In a narrow rail terminal for data wires, a small moving clamp presses each wire up against a brass bar. Design that clamp. Heights are from the bar's underside.
- Bar: 2.2 mm wide and 1 mm thick where the clamp surrounds it.
- Wire: 0.5 mm² in a ferrule, 1.2 mm square, entering lengthwise under the bar. The open clamp should leave 3 mm for it.
- An M2.5 screw stands on the bar. Its tip stays there, and its head sits 10 mm above the bar's top. Turning it must lift the clamp until it is fully shut.
- Tightening torque 0.4 N·m, so the force is about 0.4 / (0.2 × 0.0025) = 800 N.
- Room in the housing: 5.0 mm across, 5.5 mm along the wire, and down to 4.35 mm below the bar.
- Air inside the product up to about 60 °C, with some condensation.
- 16,000 a year, eight to a product.

800 N has to be held by a frame that fits a 5.0 mm wide room. The cage is 4.8 mm wide, and its 2.6 mm window passes the bar with 0.2 mm on each side. That leaves walls of only 1.1 mm.

The floor is the weak place. The walls are as thin as the floor and give with it, so it is reckoned as a beam that rests freely on them. It sees 800 × 2.6 / 4 = 520 N·mm on a section of 5 × 1.1² / 6 = 1.0 mm³, about 520 MPa. Mild steel would bend, so the material is 42CrMo4, hardened and tempered to about 300 HV. It then yields at about 700 MPa; as sintered it would be too soft. Metal injection moulding forms the thin walls and the window in one shot. The outside and the window taper by 0.5° from mid-length, so that the part leaves its mould.

The roof is 2.5 mm thick, which gives the M2.5 thread five turns. The window is 5 mm high: 3 for the wire, 1 for the bar and 1 spare. Fully shut, the cage's top is still 3.5 mm below the screw's head. Zinc plating protects it from condensation.

The part in CadQuery (millimetres):

```python
"""Data cage. z = 0 is its own underside, which lies 4.1 below the bar's underside when the clamp is open."""

import cadquery as cq

DRAFT = 0.5
ROOT = 0.4
DATA_CAGE = (4.8, 5, 8.6)
DATA_CAGE_WALL = 1.1
DATA_SCREW = 2.5


def cage_outside(wide, long, high, wall, taper=0):
    return (
        cq.Workplane("XZ", origin=(0, 0, high / 2))
        .sketch()
        .rect(wide, high)
        .vertices()
        .fillet(wall)
        .finalize()
        .extrude(long / 2, taper=taper)
        .mirror("XZ", union=True)
    )


def cage_blank(wide, long, high, wall, screw, taper=0):
    """Its roof is as thick as its screw."""
    window = (
        cq.Workplane("XZ", origin=(0, 0, (wall + high - screw) / 2))
        .sketch()
        .rect(wide - 2 * wall, high - screw - wall)
        .vertices()
        .fillet(ROOT)
        .finalize()
        .extrude(long / 2, taper=-taper)
        .mirror("XZ", union=True)
    )
    return cage_outside(wide, long, high, wall, taper).cut(window)


def clamp_cage(wide, long, high, wall, screw, taper=0):
    """Its screw bears on the bar and draws the floor up against the wire."""
    hole = (
        cq.Workplane("XY", origin=(0, 0, high))
        .circle(screw / 2)
        .extrude(-(screw + wall))
    )
    return cage_blank(wide, long, high, wall, screw, taper).cut(hole)


result = clamp_cage(*DATA_CAGE, DATA_CAGE_WALL, DATA_SCREW, DRAFT)
```
